On a charger's door, one panel frames the card reader's light ring and the touch screen, and hides the cut-outs behind them.
- Datum: a point on the door's flat front. The ring's centre is 107 mm left of it and the screen's 47 mm right, at the same height.
- The ring has an 81 mm crest, 3 mm high, on an 89 mm flange. The panel keeps the flange on the door.
- The screen measures 125 x 73 mm, and its glass is level with the ring's crest. Drivers should feel no step.
- The door's cut-outs are 80 mm round and 129 x 77 mm.
- The panel lies 1.1 mm off the door, level with the flange's top, on the double-sided tape that holds it.
- Flat door surface reaches 265 mm to either side and 149 mm up.
- Sun, rain, -40 to +60 °C, daily touching. 2,000 a year.

Flush is the main demand: the ring's crest stands 3 mm above its flange, so the panel is 3 mm thick. I choose black acrylic, which hides what lies behind it and stands sun and rain without a coating. A flat panel needs no mould; a laser cuts the outline and both openings in one setting and leaves a smooth edge where fingers pass.

The round opening is 81.2 mm, 0.1 mm clear of the crest all round. It covers 3.9 mm of the flange and so holds the ring down. The screen's opening is 125.6 x 73.6 mm. It leaves 0.3 mm a side and hides the wider cut-out in the door.

The outline is 314 x 100 mm with fully rounded ends. The left end is concentric with the ring and leaves an even 9.4 mm border round it. Above and below the screen 13.2 mm remain. No outer corner is left to catch or chip.

The model, in FreeCAD:

```python
"""Fascia; z = 0 is its back, 1.1 mm in front of the datum on the door."""

import FreeCAD as App
import Part
from FreeCAD import Vector

FASCIA_W = 314
FASCIA_H = 100
FASCIA_T = 3
RING_X = -107
RING_D = 81
SCREEN_X, SCREEN_W, SCREEN_H = 47, 125, 73

r = FASCIA_H / 2
x = FASCIA_W / 2 - r
outline = Part.Wire([
    Part.LineSegment(Vector(-x, -r, 0), Vector(x, -r, 0)).toShape(),
    Part.Arc(Vector(x, -r, 0), Vector(x + r, 0, 0), Vector(x, r, 0)).toShape(),
    Part.LineSegment(Vector(x, r, 0), Vector(-x, r, 0)).toShape(),
    Part.Arc(Vector(-x, r, 0), Vector(-x - r, 0, 0), Vector(-x, -r, 0)).toShape(),
])
fascia = Part.Face(outline).extrude(Vector(0, 0, FASCIA_T))

ring = Part.makeCylinder(RING_D / 2 + 0.1, FASCIA_T + 2, Vector(RING_X, 0, -1))

screen_w, screen_h = SCREEN_W + 0.6, SCREEN_H + 0.6
screen = Part.makeBox(screen_w, screen_h, FASCIA_T + 2,
                      Vector(SCREEN_X - screen_w / 2, -screen_h / 2, -1))

result = fascia.cut(ring).cut(screen)
Part.show(result)
```
